A tracked robot drives each track through a ring gear, and this part walls that gear in against dry dust and gravel. Heights are from the chassis plate: the part stands on a spacer ring at 8 mm with three M3 clearance holes on a 114 mm circle; the gear, 144 mm over its teeth and recessed 5 mm underneath inside 126 mm, runs from 11 to 23 mm; the pinion, 73.5 mm over its teeth, meshes from 10.5 to 21 mm on an axis 106 mm away, 170 degrees anticlockwise from one of the three holes as seen from the pulley; a fixed guard round the pinion meets the part's outside with an arc of a 150 mm bore; and the turning pulley above has a groove from 144.8 to 150.8 mm diameter with a felt face at 27.2 mm. The spacer ring props the belt, so no drive load reaches the part, and four are needed a year.

The wall has to let a pinion in at the side and still seal against a turning pulley all the way round. I therefore cut a 75.6 mm round opening for the pinion only up to 21.7 mm, and leave an unbroken rim above it to 28 mm. The rim presses 0.8 mm into the felt.

The groove is 3 mm wide, so a 1.8 mm wall leaves 0.6 mm on each side. Its 146 mm bore clears the gear's teeth by 1 mm, and its outside fits the guard's bore with 0.2 mm to spare. A flat floor, 1.8 mm thick and open inside 104 mm, joins three 2.5 mm lugs for the screws. Their heads lie under the gear's recess.

A thin ring with a curved bite out of it would be awkward to turn and hold. Printed in PA12 powder, it needs no tooling.

The model, in FreeCAD:

```python
"""Gear case. Stands on the edge guide and walls in the track gear. Its unbroken rim runs in a groove of the main pulley, against a felt ring."""

import math
import FreeCAD as App
import Part
from FreeCAD import Vector

AXLE_X = 285
TRACK_MODULE = 1.5
GEAR_TEETH = 94
PINION_TEETH = 47
MOTOR_ANGLE = 170
MOTOR_REACH = TRACK_MODULE * (GEAR_TEETH + PINION_TEETH) / 2 + 0.25  # the last gives the backlash
MOTOR_AT = (AXLE_X + MOTOR_REACH * math.cos(math.radians(MOTOR_ANGLE)), MOTOR_REACH * math.sin(math.radians(MOTOR_ANGLE)))
GEAR_CASE_R = 73
PINION_CASE_R = 37.8
CASE_T = 1.8
CASE_PCD = 114
CASE_LUG_T = 2.5
PINION_AT = (MOTOR_AT[0] - AXLE_X, MOTOR_AT[1])
CASE_H = 28
CASE_ROOF = (21.7, 23.2)
EDGE_GUIDE_T = 8
CLEARANCE = {2: 2.4, 2.5: 2.9, 3: 3.4, 4: 4.5, 5: 5.5, 6: 6.6, 8: 9}


def polar(r, angle):
    return r * math.cos(math.radians(angle)), r * math.sin(math.radians(angle))


def circle_of(count, pcd, start=0):
    return [polar(pcd / 2, start + 360 * k / count) for k in range(count)]


def level(points, z):
    return [Vector(x, y, z) for x, y in points]


CASE_SCREWS = circle_of(3, CASE_PCD)


def section(points):
    """The half section of a round piece, to be revolved about Z."""
    corners = [Vector(r, 0, z) for r, z in points]
    return Part.Face(Part.makePolygon(corners + corners[:1]))


edge = 0.3
bore_r = (CASE_PCD - 10) / 2
outer_r = GEAR_CASE_R + CASE_T
floor_top = EDGE_GUIDE_T + CASE_T

profile = section([
    (bore_r + edge, EDGE_GUIDE_T),
    (bore_r, EDGE_GUIDE_T + edge),
    (bore_r, floor_top - edge),
    (bore_r + edge, floor_top),
    (GEAR_CASE_R, floor_top),
    (GEAR_CASE_R, CASE_H - edge),
    (GEAR_CASE_R + edge, CASE_H),
    (outer_r - edge, CASE_H),
    (outer_r, CASE_H - edge),
    (outer_r, EDGE_GUIDE_T + edge),
    (outer_r - edge, EDGE_GUIDE_T),
])
case = profile.revolve(Vector(0, 0, 0), Vector(0, 0, 1), 360)

screws = level(CASE_SCREWS, EDGE_GUIDE_T)
lugs = [Part.makeCylinder(4, CASE_LUG_T, point) for point in screws]
case = case.multiFuse(lugs).removeSplitter()

case = case.cut(Part.makeCylinder(PINION_CASE_R, CASE_ROOF[0], Vector(*PINION_AT, 0)))
for point in screws:
    case = case.cut(Part.makeCylinder(CLEARANCE[3] / 2, CASE_LUG_T, point))

result = case.removeSplitter()
Part.show(result)
```
